An adjustable needle throttles the braking air in our actuator. This part screws into the cover, guides the needle and keeps it from being shot out. There are two in each unit, so 10,000 a year.

Depths are from the cover's milled outer face. The hole is 6.6 mm in diameter for 2 mm, opening to 7.2 mm at the face, then M6 x 0.5 to 6.2 mm deep. A 5 x 1 mm O-ring seals in the wide part. The flat face ends 4.5 mm from the hole's axis on one side.

The needle has an M3 thread and, below it, a 3.45 mm collar with an O-ring that needs a 3.6 mm bore. The collar's top must be stopped 0.3 mm below the face, and the O-ring stays above 5 mm deep. The needle goes in from the inner end. An M3 nut, tightened to 0.3 N m against the holder's top, locks it.

Air reaches 24 bar. Tightening torque is 1 N m, with a spanner.

Everything but the spanner flats is round, so the holder is turned from free-cutting C360 brass, its 7 mm hexagon milled and the whole nickel plated.

The M3 thread runs from the top to 0.3 mm below the face. There the bore widens to 3.6 mm, and this shoulder holds the needle's collar captive. At 24 bar the needle pushes on it with only 24 N.

The needle's O-ring is 4 mm across when free, so the edge of a 3.9 mm mouth could nick it on the way in. The bore's mouth therefore opens to 4.2 mm, at 60°. This chamfer takes 0.52 mm of the bore's length. The threaded end is 5.6 mm deep, so the full bore reaches 5.08 mm, past the 5 mm that the O-ring needs; an end 5.4 mm deep would leave it 0.12 mm short.

A 5 mm neck, 1.4 mm long, takes the O-ring and squeezes it by 20% in the 6.6 mm hole. A 6.5 mm land above keeps the ring below the hole's flared mouth.

The 8.5 mm flange fits within the flat face. At 1 N m the screw pulls about 830 N, and the flange bears outside the 7.2 mm mouth on 16 mm², or 52 MPa. The outer thread reaches 5.6 mm deep, within the hole's 6.2 mm, with more than six pitches below the neck.

The model, in build123d:

```python
"""Valve holder."""

from math import radians, tan
from build123d import *

LEAD_IN = 0.3  # chamfer at the mouths of threads and seats
HEX_LAND, HEX_BEVEL_W = 0.1, 1.5  # the corners of hexagons are turned off at 30 degrees
HEX_BEVEL_H = HEX_BEVEL_W * tan(radians(30))
M3 = (3, 0.5)
VALVE_THREAD = (6, 0.5)
CENTRE_ANGLE = 60
GLAND_D = 6.6
GLAND_DEPTH = 2
GLAND_W = 1.4
HOLDER_AF = 7
HOLDER_HEAD = 3.2
HOLDER_FLANGE_D, HOLDER_FLANGE_T = 8.5, 0.7  # 52 MPa on its bare, milled seat at 1 N m; the needle's nut takes 0.3 N m
HOLDER_L, HOLDER_NECK_D, HOLDER_BORE, HOLDER_SHOULDER = 5.6, 5, 3.6, -0.3  # 6.6 turns of thread, as on a small fitting: 17 MPa of shear at 1 N m
HOLDER_LAND_D, HOLDER_LAND = GLAND_D - 0.1, GLAND_DEPTH - GLAND_W  # keeps the O-ring past the gland's lead-in


def half_section(*points):
    """The outline (radius, z) of a round piece."""
    with BuildSketch(Plane.XZ) as outline:
        Polygon(*points, align=None)
    return outline.sketch


def hexagon(across_flats, height, both_ends=True):
    """A hexagon on z = 0 with its corners turned off."""
    face = across_flats / 2 - HEX_LAND
    ends = [(height, -HEX_BEVEL_H), (0, HEX_BEVEL_H)] if both_ends else [(height, -HEX_BEVEL_H)]
    with BuildPart() as blank:
        with BuildSketch():
            RegularPolygon(across_flats / 2, 6, major_radius=False)
        extrude(amount=height)
        for z, rise in ends:
            revolve(half_section((face, z), (face + HEX_BEVEL_W, z + rise), (face + HEX_BEVEL_W, z)), Axis.Z, mode=Mode.SUBTRACT)
    return blank.part


thread, neck, land, flange = VALVE_THREAD[0] / 2, HOLDER_NECK_D / 2, HOLDER_LAND_D / 2, HOLDER_FLANGE_D / 2
with BuildPart() as holder:
    add(hexagon(HOLDER_AF, HOLDER_HEAD, both_ends=False))
    revolve(half_section(
        (0, -HOLDER_L), (thread - LEAD_IN, -HOLDER_L), (thread, LEAD_IN - HOLDER_L), (thread, -GLAND_DEPTH),
        (neck, -GLAND_DEPTH), (neck, -HOLDER_LAND), (land, -HOLDER_LAND), (land, 0),
        (flange, 0), (flange, HOLDER_FLANGE_T), (0, HOLDER_FLANGE_T)), Axis.Z)
    Hole(M3[0] / 2)
    with Locations(Plane((0, 0, -HOLDER_L), z_dir=(0, 0, -1))):
        CounterSinkHole(HOLDER_BORE / 2, HOLDER_BORE / 2 + LEAD_IN, HOLDER_L + HOLDER_SHOULDER, CENTRE_ANGLE)  # gathers the needle's free O-ring of 4

result = holder.part
```
